A spare NEMA 17 stepper serves as a press's counterweight, and this part hangs it on a ball-rail block. The motor weighs 279 g and is 38 mm long; it hangs by its front face (22 mm pilot, four M3 threads on a 31 mm square, 4.5 mm deep), with its shaft up and free for up to four trimming washers of 30 mm, 12 g each, which lie on this part. Datum is the middle of the vertical plate that this part seats on. M3 screws pass through the plate, 5.5 mm thick, into the block's threads, 3.5 mm deep, at 10 mm to either side and 7.5 mm up and down, and a groove 7 mm wide and 1.7 mm deep with 45 degree flanks crosses it, ending 11.2 mm in front of the datum. The motor's axis is 33 mm out. At the lowest point the base is 66 mm below the datum. Allow for a 20 g knock at the stops; 25 a year.

A plain angle does this. The motor's face sits 26.5 mm below the datum, so its 38 mm body ends 64.5 mm down and just clears the base.

At 20 g the motor and four washers, 327 g together, pull with about 64 N. On the shelf, 42 mm wide and 5.6 mm thick, that gives 64 × 26 / (42 × 5.6² / 6) = 7.6 MPa at the upright. The upright is 7 mm thick, because there the load pulls across the printed layers: 64 × 29.5 / (42 × 7² / 6) = 5.5 MPa. A 2 mm radius eases the corner, and the part is printed solid.

ABS is printed with the motor's seat on the bed, where it comes out flat. Counterbores 1.6 mm deep leave 4 mm under the heads, so M3 x 8 screws reach 4 mm into the motor and don't bottom. The pilot hole is 22.6 mm.

A tongue 1.5 mm high fits the plate's groove and squares the mount, so the four block screws can have easy 3.4 mm holes.

The part in build123d (millimetres):

```python
"""Motor mount. Its face on the carriage plate at x = 0, the block's middle at the origin."""

from build123d import *

LEAD_IN = 0.6
M3_HOLE = 3.4
BLOCK_W = 27
BLOCK_PITCH = (15, 20)  # along the rail, across it
CARRIAGE_T = 5.5
CARRIAGE_R = 2
TONGUE = (7, 1.5)  # width at the root, height; its 45 degree flanks seat without play
TONGUE_FRONT = -11
CLAMP_GRIP = 3  # in the block
BALLAST_SCREW_L = 18
BALLAST_SPACER = (3.2, 6, 2.5)
UPRIGHT_T = BALLAST_SCREW_L - CLAMP_GRIP - CARRIAGE_T - BALLAST_SPACER[2]
MOTOR_PITCH = 31
MOTOR_PILOT = (22, 2)
MOUNT_W = 42
MOUNT_TOP = 20.5
MOUNT_EDGE = 2.5
SHELF_T = 5.6
SHELF_CBORE = (6.2, 1.6)
SHELF_ROOT = 2
SHELF_DOWN = 26.5
SHELF_R = 4
MOTOR_OUT = 33


def tongue_outline(height):
    """The corners of the tongue, or of its groove: out of the face, along the rail."""
    root = TONGUE[0] / 2
    return [(0, -root), (height, height - root), (height, root - height), (0, root)]


with BuildPart() as mount:
    with Locations((0, 0, -SHELF_DOWN)):
        Box(UPRIGHT_T, MOUNT_W, SHELF_DOWN + MOUNT_TOP, align=(Align.MAX, Align.CENTER, Align.MIN))
        Box(MOTOR_OUT + MOUNT_W / 2, MOUNT_W, SHELF_T, align=(Align.MAX, Align.CENTER, Align.MIN))
    fillet(mount.edges().filter_by(Axis.Z).group_by(Axis.X)[0], SHELF_R)
    fillet(mount.edges().filter_by(Axis.Y).group_by(Axis.Z)[1].sort_by(Axis.X)[-1], SHELF_ROOT)
    chamfer(mount.edges().filter_by(Axis.Y).group_by(Axis.Z)[-1].sort_by(Axis.X)[0], MOUNT_EDGE)
    fillet(mount.edges().filter_by(Axis.X).group_by(Axis.Z)[-1], CARRIAGE_R)
    # tongue that keys it to the carriage plate
    with BuildSketch(Plane.XZ.offset(-BLOCK_W / 2)):
        Polygon(*tongue_outline(TONGUE[1]), align=None)
    extrude(amount=BLOCK_W / 2 - TONGUE_FRONT, dir=(0, -1, 0))
    with Locations((-MOTOR_OUT, 0, SHELF_T - SHELF_DOWN)):  # NEMA 17 face
        Hole((MOTOR_PILOT[0] + LEAD_IN) / 2)
        with GridLocations(MOTOR_PITCH, MOTOR_PITCH, 2, 2):
            CounterBoreHole(M3_HOLE / 2, SHELF_CBORE[0] / 2, SHELF_CBORE[1])
    with Locations(Plane.YZ):  # MGN12C pattern
        with GridLocations(*BLOCK_PITCH[::-1], 2, 2):
            Hole(M3_HOLE / 2, UPRIGHT_T)

result = mount.part
```
